Each end of a pulse transformer's coil needs a terminal that carries it into a circuit board and also holds the transformer down. Heights are from the board's top face.

- Board: 1.6 mm thick, with a plated hole of 0.8 mm. The tip is to stand 2.2 mm out of the underside for soldering.
- Holder: a plastic rail from 0.75 to 2.8 mm up, moulded round the terminal. At least 0.5 mm of plastic must cover its top.
- Coil wire: 0.125 mm copper, two turns wrapped between 0.15 and 0.55 mm up, then soldered.
- Current: pulses of 0.4 A, 20 µs long, every 400 µs.
- It must not pull out of the rail while the wire is wrapped or the board is handled.
- Quantity: 80,000 a year.

This is a length of wire with something to grip the plastic. I take 0.6 mm C10C steel wire, which leaves 0.1 mm all round in the 0.8 hole for solder. Steel is stiff enough to wrap against, and its resistance doesn't matter over a few millimetres at 0.4 A. Copper and tin plating make it solderable.

The length is 6 mm: 3.8 below the board's top face, through 1.6 of laminate and 2.2 beyond, and 2.2 above it. That buries 1.45 mm in the rail and leaves at least 0.5 mm of plastic over the end.

A plain wire would rely on the plastic's grip, which soldering heat loosens. So the buried end is upset to a head, 0.9 mm across and 0.3 thick, which locks it in the rail. Cutting and heading from coil wastes almost nothing and suits 80,000 a year.

The model, in build123d:

```python
"""Pin, head up. Z = 0 is its lower tip, 3.8 mm below the board's top face."""

from build123d import *

PIN_D = 0.6
PIN_L = 6
PIN_HEAD_D, PIN_HEAD_H = 0.9, 0.3  # moulded in, as pressing would crack the rails
ON = (Align.CENTER, Align.CENTER, Align.MIN)

with BuildPart() as pin:
    Cylinder(PIN_D / 2, PIN_L, align=ON)
    with Locations((0, 0, PIN_L - PIN_HEAD_H)):
        Cylinder(PIN_HEAD_D / 2, PIN_HEAD_H, align=ON)

result = pin.part
```
